A gearmotor has to hang crosswise under a robot's chassis plate with a wheel on its shaft. Datum: the point where the motor's axis meets its mounting face; sizes in mm.
- Gearmotor: 25 diameter, lying inboard. Boss 7 diameter and 2.5 long; two M3 threads, 8.5 above and below the axis.
- Chassis plate: underside 32.5 above the axis, edge 2 outboard of the face. M3 screws come down through it 8.5 and 31 inboard, 14.5 to each side. Their nuts can't be held by hand.
- Wheel: 60 diameter, centre 36 outboard.
- Floor: 30 below the axis; keep at least 12 clear.
- Loads: 17.5 N upward on the wheel, 13 N sideways at the floor, 0.4 N m about the axis.
- 400 a year, for indoor robots that are driven into furniture.

One vertical face for the motor and one flange under the plate make a simple angle: laser cut from 2 mm S235, folded once and painted black. Steel is about three times as stiff as aluminium, which keeps the overhung wheel upright.

The face is 40 mm wide. It ends 14 mm below the axis, so 16 mm stays clear of the floor, and its lower corners are rounded to 13 mm. The flange reaches 37 mm inboard to take both rows of screws. Its four 4.2 mm holes take clinched M3 nuts.

The weakest section is 16 mm above the axis, where a slot and two spare holes leave 28.7 mm of width, or 19 mm³. The wheel load gives 17.5 x 35 and the side load 13 x 46, together 1,210 N mm: 63 MPa, well below the steel's yield. A 7.2 mm hole centres the motor on its boss.

The part in CadQuery (millimetres):

```python
"""Motor bracket. An angle; the origin is where the motor's axis meets its inside face."""

import cadquery as cq

CLEAR = {2: 2.2, 2.5: 2.9, 3: 3.4, 4: 4.5, 5: 5.5}  # clearance holes
CLINCH = {2.5: (4.2, 6.3, 1.5), 3: (4.2, 6.3, 1.5), 4: (5.4, 7.9, 2), 5: (6.4, 8.7, 2)}  # shank, body, height
WHEEL_R = 30
BOSS_D = 7
MOTOR_SCREW = 3
MOTOR_SCREW_SPAN = 17
DECK_T = 2.5
BASE_TOP = 65
BASE_Z = BASE_TOP - DECK_T
BASE_W = 240
BRACKET_T = 2
MOUNT_W, MOUNT_FLANGE, MOUNT_BELOW, MOUNT_CORNER, MOUNT_HOLES_X, MOUNT_HOLE_Y = 40, 39, 14, 13, (87, 109.5), 14.5
MOUNT_SLOT_AT, MOUNT_SLOT_L, MOUNT_SPARE_Y = 18, 8, 14
MOTOR_FACE_X = BASE_W / 2 - BRACKET_T
SIDES = (1, -1)

top = BASE_Z - WHEEL_R
bracket = (
    cq.Workplane("XZ")
    .polyline([
        (0, -MOUNT_BELOW),
        (BRACKET_T, -MOUNT_BELOW),
        (BRACKET_T, top),
        (BRACKET_T - MOUNT_FLANGE, top),
        (BRACKET_T - MOUNT_FLANGE, top - BRACKET_T),
        (0, top - BRACKET_T),
    ])
    .close()
    .extrude(MOUNT_W / 2, both=True)
)
bracket = (
    bracket
    .edges(cq.selectors.NearestToPointSelector((0, 0, top - BRACKET_T))).fillet(BRACKET_T)
    .edges(cq.selectors.NearestToPointSelector((BRACKET_T, 0, top))).fillet(2 * BRACKET_T)
    .edges("|X and <Z").fillet(MOUNT_CORNER)
    .edges("|Z and <X").fillet(3)
)

motor_holes = (
    cq.Workplane("YZ")
    .circle(BOSS_D / 2 + 0.1)
    .pushPoints(
        [(0, i * MOTOR_SCREW_SPAN / 2) for i in SIDES]
        + [(i * MOUNT_SPARE_Y, z) for i in SIDES for z in (2, MOUNT_SLOT_AT - 2)]
    )
    .circle(CLEAR[MOTOR_SCREW] / 2)
    .pushPoints([(0, MOUNT_SLOT_AT)])
    .slot2D(MOUNT_SLOT_L, CLEAR[4], 90)
    .extrude(BRACKET_T)
)
deck_holes = (
    cq.Workplane("XY", origin=(0, 0, top))
    .pushPoints([(x - MOTOR_FACE_X, j * MOUNT_HOLE_Y) for x in MOUNT_HOLES_X for j in SIDES])
    .circle(CLINCH[3][0] / 2)
    .extrude(-BRACKET_T)
)

result = bracket.cut(motor_holes).cut(deck_holes)
```
